A gripper's servo turns a gear through a disc horn. The servo's own mounting is too loose to set the gear's centre, so the horn's hub needs guiding where it passes the gripper's frame.

The hub is aluminium, 9 mm across. The frame is a 1.9 mm aluminium plate with an 11 mm hole round it. Measured from the frame's lower face, the horn's disc, 19.6 mm across, turns 1.18 mm below. The gear teeth push the hub sideways with up to 106 N. It swings 70 degrees at each grip, in dry rooms and without regular oiling. 300 grippers a year.

Aluminium turning in aluminium tends to gall, so I put brass between hub and frame. C360 runs well against the hub and turns easily.

The bore is reamed to 9.1 mm. Pressing the bush into the frame closes the bore by about 0.02 mm. The 0.08 mm of play that is left lets the gear's centre move about 0.04 mm from the middle. The shank is 11.03 mm, for a press fit in the 11 mm hole, and as long as the frame is thick.

A plate of 1.9 mm gives little grip and little bearing length. A flange, 13 mm across and 0.8 mm thick, seats the bush square against the lower face and lengthens the bore to 2.7 mm. The pressure is then 106 / (9 × 2.7) = 4.4 N/mm². The flange stays 0.38 mm off the turning disc.

Turning, reaming and parting off in one chucking keep bore and shank concentric.

CAD program (OpenSCAD, mm):

```openscad
// Horn bush.

$fn = 96;

PRESS = 0.01;
FRAME_T = 1.9;
HORN_HOLE = 11;
// the horn's hub runs in a bush of the frame, which sets the gears' centres
HORN_HUB = 9;
HORN_PLAY = 0.1;
HORN_FLANGE = [13, 0.8];

// A tube with a collar under z = 0 and a chamfered shank over it.
module stepped(bore, collar, collar_l, shank, shank_l, chamfer = 0.2) {
    rotate_extrude()
        polygon([
            [bore / 2, -collar_l],
            [collar / 2, -collar_l],
            [collar / 2, 0],
            [shank / 2, 0],
            [shank / 2, shank_l - chamfer],
            [shank / 2 - chamfer, shank_l],
            [bore / 2, shank_l]
        ]);
}

stepped(HORN_HUB + HORN_PLAY, HORN_FLANGE[0], HORN_FLANGE[1], HORN_HOLE + 3 * PRESS, FRAME_T);
```
